Eight spring contacts of an RJ45 jack have to be held upright until they are soldered, and this small insert does it. Datum: jack's front y 0, board top z 0, centreline x 0.

It slides from behind into a T-shaped slot in the jack's body: 9.7 wide up to z 1.1, then 11.7 wide up to z 2.65, running from y 8.5 to the body's open rear at 17.8, and 0.08 tighter on each side at its front end. The thin metal flap of the jack's shield is then folded down over that rear, from z 1.5 up.

The contacts' posts are 1.1 wide and 0.4 thick, at 1.02 pitch, alternately at y 14.2 and 16. From z 1 down they narrow to 0.48 at the board's top. They pass down through it into the board and are pressed in from above. The body pushes their beams down at y 8.7 to 10.2, which tries to tip the insert forward. It sits beside live contacts at up to 1.5 A, so it must be flame-retardant. We need 480,000 a year.

Pressed downward ahead of the posts, a short block would tip on its front edge. This one runs from y 8.5 to 17.8, so the push at 8.7 to 10.2 falls within its base and seats it flat on the board.

The section is a T, 9.4 wide below and 11.4 across the rails, 2.5 high, with 0.15 of play to the slot at the rear and 0.07 at the front. The rails rest on the slot's ledges and keep it from dropping out of the body before it meets the board; the slot's roof keeps it from lifting.

Each seat is 1.0 wide for a 1.1 post, so the plastic grips by 0.05 a side. The two rows of seats leave walls of 1.04 between neighbours and 1.4 between rows.

V-0 polycarbonate is tough enough for the press fit. It is moulded with a parting line under the rails, and pins in the core form the eight seats.

The part in FreeCAD (millimetres):

```python
"""Contact carrier. The contacts are stitched into its seats; its rails slide into the housing."""

import FreeCAD as App
import Part
from FreeCAD import Vector

JACK_L = 18
PIN_PITCH = 1.02
PIN_X = [(4.5 - pin) * PIN_PITCH for pin in range(1, 9)]
CARRIER_W, CARRIER_H, RAIL_W, RAIL_Z, CARRIER_Y = 9.4, 2.5, 11.4, 1.25, 8.5  # it reaches ahead of where the body presses the contacts' beams down, so that push seats it flat
SHIELD_T = 0.2
CONTACT_T = 0.4
SHANK_W = 1.1
SHORT, LONG = 14.2, 16  # tail's y; staggered against crosstalk
CONTACTS = list(zip(PIN_X, [SHORT, LONG] * 4))
GRIP = 0.1


def mirrored(half):
    """A whole outline from its right half."""
    return half + [(-x, *rest) for x, *rest in reversed(half) if x]


seat_w = SHANK_W - GRIP
seats = [
    Part.makeBox(seat_w, CONTACT_T, CARRIER_H, Vector(x - seat_w / 2, y - CONTACT_T / 2, 0))
    for x, y in CONTACTS
]

outline = mirrored([(CARRIER_W / 2, 0), (CARRIER_W / 2, RAIL_Z), (RAIL_W / 2, RAIL_Z), (RAIL_W / 2, CARRIER_H)])
points = [Vector(x, CARRIER_Y, z) for x, z in outline]
profile = Part.Face(Part.makePolygon(points + points[:1]))
carrier = profile.extrude(Vector(0, JACK_L - SHIELD_T - CARRIER_Y, 0)).cut(seats)

result = carrier
Part.show(result)
```
